The shell joins the two ends of a servo motor, holds its stator and carries away its heat, about 430 W, to the air and the front casting. Everything is measured from the shell's front end, on the axis.

The front casting enters with a 175.9 mm register, 9 long. The stator stack, 178.08 across, lies from 45 to 275 and must not slip at 64 N m; it is already wound when the two meet, and its insulation stands 180 °C. The rear casting enters at 320 with a 177.9 register, also 9 long. Both registers carry O-rings of 2 mm cord. At each end a 2 mm dowel projects 4 mm into the shell, 91.5 below the axis.

Four 8 mm tie rods pass outside at ±52, ±87 and clamp the ends with 35 kN in all. Coolant splashes the outside. We build 1,200 motors a year, with one shell each.

The stack has to be gripped all round after winding, so the shell is shrunk on hot. S355 tube suits this: at 150 °C a 178 mm bore grows about 0.28 mm, which leaves 0.2 mm of clearance over the stack's 0.08 mm interference. Cold, with 0.09 mm at the fit's limit, the hoop stress is at most 0.09 / 178 x 210,000 = 106 MPa.

The outside is 188 mm, which clears the tie rods by 3.4 mm. The wall is 5 mm round the stack, and 35 kN of clamping puts only 12 MPa on it. The front bore is 176 mm, so a 1 mm step at 45 mm stops the stack in its place.

The tube is turned, then the stator seat and both registers are ground in one holding to keep them on one axis. Short ramps at both mouths lead the O-rings in. A 2.2 mm blind hole in each end face takes its dowel.

The part in FreeCAD (millimetres):

```python
"""Shell. Its front end is on z = 0 and it runs back toward -Z, with Y up.

STACK_FRONT_Z alone counts from the motor's mounting face, which is BRACKET_L ahead of the shell's front end.
"""

import math
import FreeCAD as App
import Part
from FreeCAD import Vector

BRACKET_L = 50
BODY_D, SHELL_L = 188, 320
FRONT_REGISTER_D, STATOR_D = 176, 178  # the step between them stops the stack
RAMP_L, RAMP_H = 1.5, 0.6  # lead-in for an O-ring
DOWEL_L = 8
DOWEL_R = 91.5
DOWEL_HOLE = 2.2
STACK_FRONT_Z = -95


def tan(degrees):
    return math.tan(math.radians(degrees))


def half_section(points):
    """A section to revolve about Z, from (r, z) corners."""
    corners = [Vector(r, 0, z) for r, z in points]
    return Part.Face(Part.makePolygon(corners + corners[:1]))


def blind_hole(d, depth):
    """The room of a hole that goes down from z = 0 and ends in a drill's point."""
    section = half_section([(0, 0), (d / 2, 0), (d / 2, -depth), (0, -depth - d / 2 / tan(59))])
    return section.revolve(Vector(0, 0, 0), Vector(0, 0, 1), 360)


DOWEL_SPOT = (0, -DOWEL_R)
STACK_STOP = STACK_FRONT_Z + BRACKET_L

front, rear, outside = FRONT_REGISTER_D / 2, STATOR_D / 2, BODY_D / 2
shell = half_section([(front + RAMP_H, 0), (front, -RAMP_L), (front, STACK_STOP), (rear, STACK_STOP), (rear, RAMP_L - SHELL_L), (rear + RAMP_H, -SHELL_L),
                      (outside - 0.3, -SHELL_L), (outside, 0.3 - SHELL_L), (outside, -0.3), (outside - 0.3, 0)])
shell = shell.revolve(Vector(0, 0, 0), Vector(0, 0, 1), 360)

hole = blind_hole(DOWEL_HOLE, DOWEL_L / 2 + 1)
front_hole = hole.translated(Vector(*DOWEL_SPOT, 0))
rear_hole = hole.rotated(Vector(0, 0, 0), Vector(1, 0, 0), 180).translated(Vector(*DOWEL_SPOT, -SHELL_L))
shell = shell.cut(front_hole).cut(rear_hole)

result = shell
Part.show(result)
```
